Seven motor drives of an underwater vehicle share one oil-filled enclosure, which stands on the lid of a transformer tank.

Datum: the centre of a 24 mm cable hole in the flat lid; x across, y fore and aft.

- Four M8 screws come up through the lid at (±100, ±32).
- Each drive has a foot 30 × 140 mm with M5 screws 124 mm apart, and is 92 mm high from its foot. Leave at least 3 mm between drives. Their feet must give heat to the sea.
- Eight M16 connectors, shells up to 23 mm, threads 12 mm long, four on each end wall.
- An M14 bleed valve at the highest point and an M6 earth stud.
- Oil up to 0.5 bar above the sea, 1 bar at most.
- The drives must be reached from astern, with the box in place.
- Build rate: 12 a year.

The drives stand on edge in a row, feet against the back wall and the open side facing astern. At a pitch of 34 mm they take 6 × 34 + 30 = 234 mm, so the cavity is 260 × 150 mm. The back is 15 mm of aluminium with the sea behind it, which carries off the heat and takes M5 holes 12 mm deep.

I mill the box from solid 6061-T6, 296 × 198 × 125 mm. The end walls are 18 mm for the connectors' threads. The lower and upper walls are 24 mm: the lower one takes the lid's M8 screws in blind holes 20 mm deep, so they open no leak path. The cable hole goes through it between them, and the bleed port is opposite, at the top.

At 1 bar the cover is pushed off with 260 × 150 × 0.1 = 3.9 kN, about 1 kN on each of four M8 corner screws.

The model, in FreeCAD:

```python
"""Power box. Origin in the middle of the back wall's outer face: x across, y up, z astern.
The brief's datum, the cable hole, meets the box's underside at (0, -99, 62)."""

import FreeCAD as App
import Part
from FreeCAD import Vector

POWER_BOX = (296, 198, 125)
POWER_FEET = [(x, z) for x in (-100, 100) for z in (30, 94)]
POWER_PLUGS = [(y, z) for y in (-30, 35) for z in (45, 90)]
DRIVE_PITCH, DRIVE_EAR, POWER_FLOOR, FEED_THROUGH = 34, 62, 15, 62
EARTHS = {"power box": (-125, -70, 0)}
EARTH_DEPTH = 11
X, Y, Z = Vector(1, 0, 0), Vector(0, 1, 0), Vector(0, 0, 1)
SIDES = (-1, 1)


def pad(z, w, h, r, depth):
    block = Part.makeBox(w, h, depth, Vector(-w / 2, -h / 2, z))
    uprights = [e for e in block.Edges if abs(e.CenterOfMass.z - z - depth / 2) < 0.001]
    return block.makeFillet(r, uprights)


def holes(points, way, d, depth):
    return [Part.makeCylinder(d / 2, depth, Vector(*p), way) for p in points]


def on(z, points):
    return [Vector(x, y, z) for x, y in points]


def grid(x, y):
    return [(i * x, j * y) for i in SIDES for j in SIDES]


POWER_SCREWS = grid(POWER_BOX[0] / 2 - 16, POWER_BOX[1] / 2 - 16)
DRIVES = [(k - 3) * DRIVE_PITCH for k in range(7)]
POWER_RIM = (*POWER_BOX[:2], 12), (POWER_BOX[0] - 36, POWER_BOX[1] - 48, 20)

w, h, d = POWER_BOX
box = pad(0, *POWER_RIM[0], d)
box = box.cut(pad(POWER_FLOOR, *POWER_RIM[1], d))

cuts = holes(on(d, POWER_SCREWS), -Z, 8, 22)
cuts += holes(on(POWER_FLOOR, [(x, s * DRIVE_EAR) for x in DRIVES for s in SIDES]), -Z, 5, 12)
cuts += holes([(x, -h / 2, z) for x, z in POWER_FEET], Y, 8, 20)
cuts += holes([(0, -h / 2, FEED_THROUGH)], Y, 24, 24)
cuts += holes([(0, h / 2, FEED_THROUGH)], -Y, 14, 24)
cuts += holes([EARTHS["power box"]], Z, 6, EARTH_DEPTH)
for s in SIDES:
    cuts += holes([(s * w / 2, y, z) for y, z in POWER_PLUGS], X * -s, 16, 18)

result = box.cut(cuts)
Part.show(result)
```
